A servo motor's holding brake grips a disc that must turn with the shaft yet slide along it. This part joins the two. Datum: its front face on the shaft axis, z rearward, mm.
- Shaft: seat 24.97 across; shoulder 33.8 across at z 0; circlip at z 20.
- Key: 8 wide, 18 long with round ends, centred at z 10, its top 15.5 from the axis.
- Disc: internal involute teeth, 30 of module 1.5 at 20°, between z 13.4 and 20.4, with a conical mouth of radius 23.4 in front.
- The brake is lowered over this part from behind, unseen, with the disc loose and up to 1.4 off centre.
- Torque 21 N m, either way; brake dust; about 100 °C.
- 20,000 a year.

Key and teeth load the part both ways, so it is C45, turned from bar, then broached, hobbed and blackened. At 21 N m the key's flank carries 21,000 / 12.5 = 1,680 N on 10 × 3 mm, or 56 MPa.

It is 20 mm long and fills the space between shoulder and circlip. The teeth take only the rear 7.5 mm, where the disc runs. The body in front is 38 mm across, below the tooth roots at 41.25, so the hob runs out freely. It still leaves 2.7 mm of wall at the keyway's corners. The teeth are 0.1 mm thin, so the disc slides.

The rear end has a 30° cone that cuts the tooth tips from radius 24 down to 22. With the disc's mouth at 23.4, the two find each other from 1.4 mm aside.

The model, in CadQuery:

```python
"""Brake hub."""

import math
import cadquery as cq

LEAD_IN = 0.5
HUB_SEAT_D = 25
HUB_KEY, HUB_KEYWAY = (8, 7, 18), 4  # DIN 6885
HUB_L = 20
HUB_D = 38
HUB_FACE = 7.5
HUB_MODULE = 1.5
HUB_TEETH = 30
HUB_BACKLASH = 0.1
HUB_NOSE_R, SPLINE_LEAD = 22, 30  # cones on the teeth of hub and disc centre the disc from 1.4 aside


def turned(point, angle):
    c, s = math.cos(math.radians(angle)), math.sin(math.radians(angle))
    return (point[0] * c - point[1] * s, point[0] * s + point[1] * c)


def slope(depth, angle):
    return depth * math.tan(math.radians(angle))


def toothed(plane, root, tip, thicker):
    """The outline of the brake hub's involute teeth, one of them on +x; thicker is added at the pitch circle."""
    pitch = HUB_MODULE * HUB_TEETH / 2
    base = pitch * math.cos(math.radians(20))

    def involute(r):
        a = math.acos(min(base / r, 1))
        return math.tan(a) - a

    def half(r):
        return math.degrees((math.pi * HUB_MODULE / 2 + thicker) / (2 * pitch) + involute(pitch) - involute(r))

    teeth = plane.moveTo(*turned((root, 0), -half(root)))
    for k in range(HUB_TEETH):
        angle = 360 * k / HUB_TEETH
        rise, fall = ([turned((r, 0), angle + side * half(r)) for r in (root, pitch, tip)] for side in (-1, 1))
        if k > 0:
            teeth = teeth.lineTo(*rise[0])
        teeth = teeth.threePointArc(rise[1], rise[2]).lineTo(*fall[2]).threePointArc(fall[1], fall[0])
    return teeth.close()


HUB_PITCH_R = HUB_MODULE * HUB_TEETH / 2
HUB_TIP_R = HUB_PITCH_R + HUB_MODULE
HUB_CONE_L = (HUB_TIP_R - HUB_NOSE_R) / slope(1, SPLINE_LEAD)
HUB_KEYWAY_TO = HUB_SEAT_D / 2 + HUB_KEY[1] - HUB_KEYWAY + 0.3

teeth = toothed(
    cq.Workplane("XY", origin=(0, 0, HUB_L - HUB_FACE)),
    HUB_PITCH_R - 1.25 * HUB_MODULE,
    HUB_TIP_R,
    -HUB_BACKLASH,
).extrude(HUB_FACE)

nose = (
    cq.Workplane("XZ")
    .polyline([
        (HUB_NOSE_R, HUB_L),
        (HUB_TIP_R, HUB_L - HUB_CONE_L),
        (HUB_TIP_R + 1, HUB_L - HUB_CONE_L),
        (HUB_TIP_R + 1, HUB_L),
    ])
    .close()
    .revolve(360, (0, 0, 0), (0, 1, 0))
)

keyway = cq.Workplane("XY").box(HUB_KEYWAY_TO, HUB_KEY[0], HUB_L, centered=(False, True, False))

hub = (
    cq.Workplane("XY")
    .circle(HUB_D / 2)
    .extrude(HUB_L)
    .faces("<Z")
    .chamfer(LEAD_IN)
    .union(teeth)
    .cut(nose)
    .cut(cq.Workplane("XY").circle(HUB_SEAT_D / 2).extrude(HUB_L))
    .faces("<Z")
    .edges(cq.selectors.RadiusNthSelector(0))
    .chamfer(LEAD_IN)
    .cut(keyway)
)

result = hub
```
